Needed: 18,000 a year of the blade that runs from side to side in a lettuce cutter's grid, six to a machine. Lengths are from the blade's middle and heights from its back, in mm.

- Its ends stand in slits 1.6 wide. Each slit's roof is an arc of radius 62.5, centred 40.5 from the middle and 17.4 below the back.
- The back rests on steel strips from 89.5 outwards; the slit allows 100 at that level.
- Six blades, 0.61 thick, cross it at ±12.7, ±38.1 and ±63.5. They are notched from above down to height 13 and carry this blade there.
- A pusher's fingers pass on both sides of it, 4.5 apart at their roots; the floor between them comes down to height 23.
- A hard lettuce core, 56 across, can press on it with 275 N at mid-length.
- It must pierce leaves cleanly, keep its edge and resist salad acid and washing.

The edge has to last and the grid has to bend without setting, which calls for hardened 420 stainless, stamped from 0.61 mm strip and ground after hardening.

The blade is 21 mm high and 198 mm long at the back. Its ends follow the slit's arc with 0.25 mm of play, so the slit's roof keeps it down. Six slots rise from the back to height 13, where the crossing blades bear. They are 0.95 mm wide, loose enough to assemble and wide enough for a punch in 0.61 mm strip. Each ends in a 3 mm round hole, because a sharp corner in hard steel starts cracks.

Above a slot 8 mm of depth remains, or about 5 mm³ of section after bevelling. Bending between crossings gives only about 80 MPa there, but the sag of the whole grid adds to it. I estimate up to 700 MPa, to be tested, against a yield near 1,400 MPa.

The edge has scallops 12.7 mm apart, bevelled 12° on each side. Their points stand 2.6 mm above the valleys and pierce first.

The part in OpenSCAD (millimetres):

```openscad
// Upper blade.

$fn = 96;

PITCH = 25.4;
CELLS = 7;
GRID = [for (i = [1 : CELLS - 1]) (i - CELLS / 2) * PITCH];
// arcs left by the slitting saw
SLIT_R = 62.5;
SLIT_AT = 40.5;
SLIT_Z = -14;
BLADE_T = 0.61;
BLADE_H = 21;
BLADE_SLOT = 0.95;
BLADE_PLAY = 0.25;
BLADE_END = 99;
SCALLOP = PITCH / 2;
SCALLOP_R = 9;
BEVEL = 12;
SCALLOP_Y = BLADE_H + sqrt(pow(SCALLOP_R, 2) - pow(SCALLOP, 2) / 4);
BLADE_LAP = 13; // the upper set bears on the lower at this height, so that all blades share the cut
RELIEF_R = 1.5; // each slot ends in a round hole against cracking
RETAINER_T = 3.42;
RECESS_H = RETAINER_T;

// The strip before its edge is formed; slots = -1 are cut from the back, 1 from the edge.
module blade_blank(slots) {
    arc_r = SLIT_R - BLADE_PLAY;
    arc_y = SLIT_Z - RECESS_H;
    arc_steps = 24;

    function arc_x(y) = SLIT_AT + sqrt(pow(arc_r, 2) - pow(y - arc_y, 2));

    shoulder = arc_y + sqrt(pow(arc_r, 2) - pow(BLADE_END - SLIT_AT, 2));
    arc = [
        for (i = [0 : arc_steps])
            let (y = shoulder + (BLADE_H - shoulder) * i / arc_steps)
                [arc_x(y), y]
    ];
    slot_end = BLADE_LAP + slots * sqrt(pow(RELIEF_R, 2) - pow(BLADE_T, 2) / 4);

    linear_extrude(height = BLADE_T, center = true)
        difference() {
            polygon(concat(
                [[-BLADE_END, 0], [BLADE_END, 0]],
                arc,
                [for (i = [arc_steps : -1 : 0]) [-arc[i][0], arc[i][1]]]
            ));
            for (x = GRID) {
                translate([x, slot_end])
                    circle(r = RELIEF_R);
                translate([x, slot_end + slots * BLADE_H / 2])
                    square([BLADE_SLOT, BLADE_H], center = true);
            }
        }
}

slots = -1;

flare = BLADE_T / tan(BEVEL);

module scallop() {
    rotate_extrude()
        polygon([
            [0, -BLADE_T],
            [SCALLOP_R + flare, -BLADE_T],
            [SCALLOP_R, 0],
            [SCALLOP_R + flare, BLADE_T],
            [0, BLADE_T]
        ]);
}

module scallops() {
    for (i = [0 : 2 * CELLS - 1])
        translate([(i - CELLS + 0.5) * SCALLOP, SCALLOP_Y, 0])
            scallop();
}

difference() {
    blade_blank(slots);
    scallops();
}
```
